This body belongs to a ball-lock bolt that clamps a 25 mm stop to a 25 mm table from above. Depths run down from the face pressing on the stop.

- **Bores:** 28.02 to 28.08 mm, with 3 mm, 45° chamfers at the stop's mouths and under the table. Reach no deeper than 80 mm.
- **Balls:** 10 mm, as many as fit, centres 51.35 mm down. They sink inside the bore and stay captive outside it.
- **Spindle:** M20 x 1.5, with a 17.8 mm nose and a cone of 35° a side that spreads the balls. Locked, its tip is 53.1 mm down and its head 15.4 mm above the face; it may advance 1.4 mm more.
- **Keeper:** an M6 dog-point screw, 7 mm above the face, catches the spindle's thread.
- **O-rings:** two, 24 x 2 mm, grip the table's bore against turning.

Clamping may reach an estimated 14 kN. Grinding dust gets everywhere. 600 a year.

The ball holes set the layout. Five 10.1 mm holes leave about 0.9 mm between them at the 18.5 mm core; six would break into each other. Each narrows to 9.5 mm outside, so balls go in from the core and cannot fall out.

At 14 kN of clamping, the cone adds 14 x tan 35° = 9.8 kN. The webs between the holes total about 98 mm²: 23,800 / 98 = 243 MPa, without friction.

The 27.96 mm shank ends in a rounded tip 66 mm down. A 40 mm collar reaches past the stop's 34 mm chamfer. It is 14 mm high, which stops the spindle's head after its last 1.4 mm. A plain 21 mm mouth gives the keeper's dog room above the M20 thread. The O-ring grooves lie 29 and 35 mm down, both inside the table's bore.

16MnCr5 is turned, then case-hardened at shank and ball holes, while the threads stay soft. The shank is ground last; a relief under the collar lets the wheel run out.

CAD program (CadQuery, mm):

```python
"""Short bolt body, drawn tip up: z = 0 is the face pressing on the stop, and depths count as positive z."""

from math import radians, tan
import cadquery as cq

PLATE = 25
STOP_T = 25
SHORT_GRIP = PLATE + STOP_T
SHANK_D, TIP_L, TIP_R = 27.96, 16, 10
COLLAR_D, COLLAR_H, BOLT_EDGE = 40, 14, 1
RELIEF_D, RELIEF_W = 26.8, 2  # run-out for the grinding wheel
ORING_ROOT, ORING_GROOVE, GROOVE_R = 24.5, 2.65, 0.5  # 2% stretch, and 10% squeeze in a bore
ORINGS = (21, 15)  # short of the grip's end, so both lie in the table's bore
BOLT_THREAD = 20
BOLT_CORE = 18.5
BOLT_MOUTH = 21
BOLT_TAPPED = (-2.5, 21)
BORE_OVER, DRILL_POINT = 7.5, 140  # the core hole ends past the grip
BALLS, BALL_D, BALL_HOLE, BALL_OVER = 5, 10, 10.1, 1.35
LIP_D, LIP_ANGLE = 9.5, 76  # a ball hole narrows at its mouth, so its ball goes in from the core
LIP_H = (BALL_HOLE - LIP_D) / 2 * tan(radians(LIP_ANGLE))
KEEPER_D = 6
KEEPER_Z = -COLLAR_H / 2


def point_height(d):
    """Of a drill's point."""
    return d / 2 / tan(radians(DRILL_POINT / 2))


grip = SHORT_GRIP

shank, core, floor = SHANK_D / 2, BOLT_CORE / 2, grip + BORE_OVER

# collar and shank, with the grooves from the collar up
section = (
    cq.Workplane("XZ")
    .moveTo(0, -COLLAR_H)
    .lineTo(COLLAR_D / 2 - BOLT_EDGE, -COLLAR_H)
    .lineTo(COLLAR_D / 2, -COLLAR_H + BOLT_EDGE)
    .lineTo(COLLAR_D / 2, -BOLT_EDGE)
    .lineTo(COLLAR_D / 2 - BOLT_EDGE, 0)
)
grooves = [(0, RELIEF_D / 2, RELIEF_W)]
grooves += [(grip - back - ORING_GROOVE / 2, ORING_ROOT / 2, ORING_GROOVE) for back in ORINGS]
for low, root, width in grooves:
    section = (
        section.lineTo(shank, low)
        .lineTo(root + GROOVE_R, low)
        .tangentArcPoint((-GROOVE_R, GROOVE_R))
        .lineTo(root, low + width - GROOVE_R)
        .tangentArcPoint((GROOVE_R, GROOVE_R))
        .lineTo(shank, low + width)
    )
body = (
    section.lineTo(shank, grip + TIP_L - TIP_R)
    .tangentArcPoint((-TIP_R, TIP_R))
    .lineTo(0, grip + TIP_L)
    .close()
    .revolve(360, (0, 0), (0, 1))
)

# mouth, thread and core hole
mouth_end, thread_end = BOLT_TAPPED
bore = (
    cq.Workplane("XZ")
    .polyline([
        (0, -COLLAR_H),
        (BOLT_MOUTH / 2, -COLLAR_H),
        (BOLT_MOUTH / 2, mouth_end),
        (BOLT_THREAD / 2, mouth_end),
        (BOLT_THREAD / 2, thread_end),
        (core, thread_end),
        (core, floor),
        (0, floor + point_height(BOLT_CORE)),
    ])
    .close()
    .revolve(360, (0, 0), (0, 1))
)
keeper = cq.Workplane("YZ", origin=(0, 0, KEEPER_Z)).circle(KEEPER_D / 2).extrude(COLLAR_D)
body = body.cut(bore).cut(keeper)

ball_hole = (
    cq.Workplane("XZ", origin=(shank - LIP_H, 0, grip + BALL_OVER))
    .polyline([
        (-BALL_D, 0),
        (-BALL_D, BALL_HOLE / 2),
        (0, BALL_HOLE / 2),
        (2 * LIP_H, LIP_D - BALL_HOLE / 2),
        (2 * LIP_H, 0),
    ])
    .close()
    .revolve(360, (0, 0), (1, 0))
)
for i in range(BALLS):
    body = body.cut(ball_hole.rotate((0, 0, 0), (0, 0, 1), i * 360 / BALLS))

result = body
```
